A flanged bronze bush, 26 mm outside and 15 mm long overall with a 32 × 3 mm flange, supports the outer end of a shaft in a mixer's gear cover. The cover is 2 mm stainless sheet, too thin to hold it, so this piece makes the seat. The cover has a 34.2 mm hole. Inward from its outer face, the back of the bush's flange must bear at 3 mm. Outward, a turning crank hub begins at 11.5 mm. The radial load is up to 1.2 kN, and wash water splashes the outside. With two in each cover, 3,000 are made a year.

The bush's barrel behind its flange is 12 mm long, so the seat needs at least that much bore. The sleeve is 13.5 mm long: 3 mm inward of the cover's outer face and 10.5 mm outward, which leaves 1 mm to the crank hub.

A 34 mm spigot passes through the sheet and gives the flange its face. The 38 mm part outside forms a shoulder that rests on the cover and sets the depth for welding.

It is turned from 304 hollow bar, the same metal as the cover, so it welds cleanly and does not rust. The 26 mm bore is finished after welding. When a cover's two seats are bored in one clamping, their distance comes from the machine and not from the welds. A chamfer at the bore's inner end leads the bush in.

The part in CadQuery (millimetres):

```python
"""Cover sleeve. z = 0 is its inner end, 3 mm inward of the cover's outer face; z runs outward."""

import cadquery as cq

TUB_L = 360
DRIVE_T = 2.5  # thickness of the mixer's end plate, to which the cover is fixed
WALL_X = TUB_L / 2 + DRIVE_T
BREAK = 0.5  # chamfer on turned edges
COVER_D = 58
COVER_X = WALL_X + COVER_D  # its outer face
BUSH_D = 26
SLEEVE_X, SLEEVE_L, SLEEVE_D, SLEEVE_SPIGOT = 237.5, 13.5, 38, 34


def sleeve_outside():
    shoulder = COVER_X - SLEEVE_X
    return [(SLEEVE_SPIGOT - 2 * BREAK, 0), (SLEEVE_SPIGOT, BREAK), (SLEEVE_SPIGOT, shoulder), (SLEEVE_D, shoulder), (SLEEVE_D, SLEEVE_L)]


def sleeve_inside():
    return [(BUSH_D + 2 * BREAK, 0), (BUSH_D, BREAK), (BUSH_D, SLEEVE_L)]


profile = sleeve_outside() + sleeve_inside()[::-1]

result = (
    cq.Workplane("XZ")
    .polyline([(d / 2, z) for d, z in profile])
    .close()
    .revolve(360, (0, 0, 0), (0, 1, 0))
)
```
